- Finger grip for the end of a steel cross pin. The user pulls the pin with two fingers, one at each end, turns it a quarter and lets go, to lock or release a rope drum.
- Pin: Ø3, smooth at its ends, 35 mm long, mounted across a plunger at its middle. The boss round the plunger is Ø18, so about 8 mm or more of the pin is free on each side.
- Pull: a spring holds the plunger back with 19 N at full lift, so about 10 N a finger, square to the pin.
- Room: in the released position, one end of the pin lies over a flat boss, whose face is 4.5 mm from the pin's axis. The cap mustn't touch it.
- It must stay on when handled with oily fingers. Indoors, -10 to 50 °C, dust.
- Two per unit: 16,000 a year.

A bare 3 mm pin end cuts into a finger that pulls with 10 N. The cap doubles the diameter to 6 mm and rounds the end. It still clears the boss below by 1.5 mm.

It holds by its own stretch. The bore is 2.7 mm and the pin 3 mm, so the TPE is stretched by 11% over a length of 5 mm. That needs no glue, and a worn cap can be pulled off and replaced. A rigid plastic would be likely to split at such a stretch.

The wall round the pin is 1.65 mm at the mouth and 1.5 mm at the pin's end, and the closed end is 1.6 mm thick. Being even, it cools evenly and doesn't sink. The outside tapers slightly toward the closed end, so the cap leaves its mould easily; a plain core pin forms the bore, and the soft material slips off it without draft.

The model, in CadQuery:

```python
"""Pin cap."""

import cadquery as cq

CROSS_D = 3
CAP_R = 3
CAP_GRIP = 5

# (radius, place along the axis)
profile = (
    cq.Sketch()
    .polygon(
        [
            (CROSS_D / 2 - 0.15, 0),
            (CAP_R, 0),
            (CAP_R - 0.15, CAP_GRIP + 1.6),
            (0, CAP_GRIP + 1.6),
            (0, CAP_GRIP),
            (CROSS_D / 2 - 0.15, CAP_GRIP),
            (CROSS_D / 2 - 0.15, 0),
        ]
    )
    .vertices(">(1, 1, 0)")
    .fillet(2)
)

result = cq.Workplane("XZ").placeSketch(profile).revolve(360, (0, 0, 0), (0, 1, 0))
```
